Between a slider's stepper and its ball screw sits a small jaw coupling, and we need the soft element in it. Two facing hubs, 16 across, each have two jaws. Together the four jaws leave a cross of gaps, each 3 wide, round a free space 9 across. The hubs' faces are 5.5 apart, and opposing jaws overlap by 4.5.

The motor's shaft, 5 across, reaches 2.5 mm into the space. The element passes 0.09 N m in both directions at up to 2,400 rpm. It should take up small errors of alignment, and it must have no free play, because the table's position depends on it. The hubs must still pull apart by hand for a motor change. 5 to 40 °C, 10,000 a year.

Free play is the thing to avoid, so the four legs are 3.2 wide in gaps of 3. They are squeezed as the hubs go together and stay in contact when the motor reverses. Chamfers of 0.3 lead them in.

The torque is small. Two legs work at a mean radius of about 6.1: 90/(2 × 6.1) = 7.4 N each, on some 14 mm², or 0.5 MPa. Injection-moulded TPU takes that, gives a little when the shafts are out of line, and springs back.

The legs reach 15.4 across, just inside the hubs' rim. The core is 8.4 across, with 0.3 between it and the jaws. It is bored 5.6, so the end of the motor's shaft turns with it without rubbing. At 5.2 long it has 0.3 of end play between the faces, so it does not push the hubs apart.

CAD program (build123d, mm):

```python
"""Spider."""

from build123d import *

LEG_W, LEG_TIGHT, SPIDER_D, SPIDER_L, SPIDER_CORE, SPIDER_BORE = 3, 0.2, 15.4, 5.2, 8.4, 5.6

with BuildPart() as spider:
    with BuildSketch():
        Circle(SPIDER_CORE / 2)
        for turn in (0, 90):  # the legs are squeezed between the jaws, so there is no backlash
            RectangleRounded(SPIDER_D, LEG_W + LEG_TIGHT, 0.6, rotation=turn)
    extrude(amount=SPIDER_L)
    chamfer(spider.edges().filter_by(Plane.XY), 0.3)
    Hole(SPIDER_BORE / 2)

result = spider.part
```
